- Closes the rear of a 20 mm air cylinder and carries the buffer that stops the piston. All z from the body's rear face, inward.
- Body: M24 x 1 thread to z = 4.4, shoulder at z = 6, then a 21 mm seal seat to z = 12.1.
- O-ring: 18.5 x 1.5 mm.
- Buffer: rubber ring, 16 mm outside, 7.5 mm inside, 1 mm thick; its free face at z = 11. It must not come loose.
- Piston: stops at z = 11. It has a 10 mm recess in its middle, with a screw head 2 mm down.
- Air enters the bore at z = 10 to 12, from the side.
- Nothing may stand out of the rear face, which can sit against a tooling arm.
- Pressure 7 bar; tightened to 10 N·m; removed for seal changes with a hexagon key.
- 3,000 a year.

Seven bar on the 21 mm seat pushes with only 242 N, so strength is easy and 6061-T6 matches the body. Everything but the key socket is round: I turn it from bar, then broach the 8 mm hexagon, 5.5 mm deep, over an 8.2 mm pilot hole.

The plug tightens on its shoulder at z = 6, which fixes the piston's stop whatever the thread does. Its outer face lies 0.3 mm below the body's. The O-ring groove has an 18.5 mm floor, leaving 1.25 mm for the 1.5 mm cord, a squeeze of 17%.

The buffer needs no glue. It stretches over a 9.4 mm lip and sits on an 8 mm neck, 1 mm wide. The lip stands 0.9 mm proud of the buffer and enters the piston's recess, 1.1 mm short of the screw head, so rubber lands first.

The model, in CadQuery:

```python
"""Rear plug."""

import math

import cadquery as cq

BREAK = 0.3  # lead-ins and broken edges
STROKE = 13
BORE_END = 32.5
ROD_D = 8
BUSH_T = 1
PAD_OD = 16
PAD_T = 1
PLUG_THREAD = 24
PLUG_RECESS = 0.3
PLUG_SHOULDER = 6
PLUG_SEAT_D = 21
PLUG_PLAY = 0.1
PLUG_RING, PLUG_GROOVE_W, PLUG_RING_Z = (18.5, 1.5), 2, 8.2  # O-ring bore and cord
PLUG_KEY, PLUG_KEY_L, PLUG_PILOT_L, PLUG_BOSS_L = 8, 5.5, 7.5, PAD_T
PLUG_LIP_D, PLUG_LIP_L = 9.4, 0.9  # the rear shock pad is buttoned over this lip, which enters the piston's counterbore
PISTON_T = 6.5
PISTON_Z = BORE_END - BUSH_T - PAD_T - STROKE - PISTON_T
PLUG_END = PISTON_Z - PAD_T
PLUG_TIP = PLUG_END + PLUG_BOSS_L + PLUG_LIP_L


def turned(profile):
    """A solid of revolution about z from (radius, z) points."""
    return cq.Workplane("XZ").polyline(profile).close().revolve(360, (0, 0, 0), (0, 1, 0))


def plug_profile():
    """From the rear face over the thread and the nose to the lip that keeps the shock pad."""
    r, nose, lip = PLUG_THREAD / 2, (PLUG_SEAT_D - PLUG_PLAY) / 2, PLUG_LIP_D / 2
    return [(0, PLUG_RECESS), (r - 2 * BREAK, PLUG_RECESS), (r, PLUG_RECESS + 2 * BREAK), (r, PLUG_SHOULDER - BREAK), (r - BREAK, PLUG_SHOULDER), (nose, PLUG_SHOULDER),
            (nose, PLUG_END - BREAK), (nose - BREAK, PLUG_END), (lip, PLUG_END), (lip, PLUG_TIP - BREAK), (lip - BREAK, PLUG_TIP), (0, PLUG_TIP)]


ring_groove = (
    cq.Workplane("XY", origin=(0, 0, PLUG_RING_Z))
    .circle(PLUG_THREAD / 2)
    .circle(PLUG_RING[0] / 2)
    .extrude(PLUG_GROOVE_W / 2, both=True)
)
# the shock pad's groove
pad_groove = (
    cq.Workplane("XY", origin=(0, 0, PLUG_END))
    .circle(PAD_OD / 2)
    .circle(ROD_D / 2)
    .extrude(PLUG_BOSS_L)
)
pilot = cq.Workplane("XY", origin=(0, 0, PLUG_RECESS)).circle(PLUG_KEY / 2 + 0.1).extrude(PLUG_PILOT_L)
key = (
    cq.Workplane("XY", origin=(0, 0, PLUG_RECESS))
    .polygon(6, PLUG_KEY / math.cos(math.pi / 6))
    .extrude(PLUG_KEY_L)
)

plug = turned(plug_profile()).cut(ring_groove).cut(pad_groove).cut(pilot).cut(key)

result = plug
```
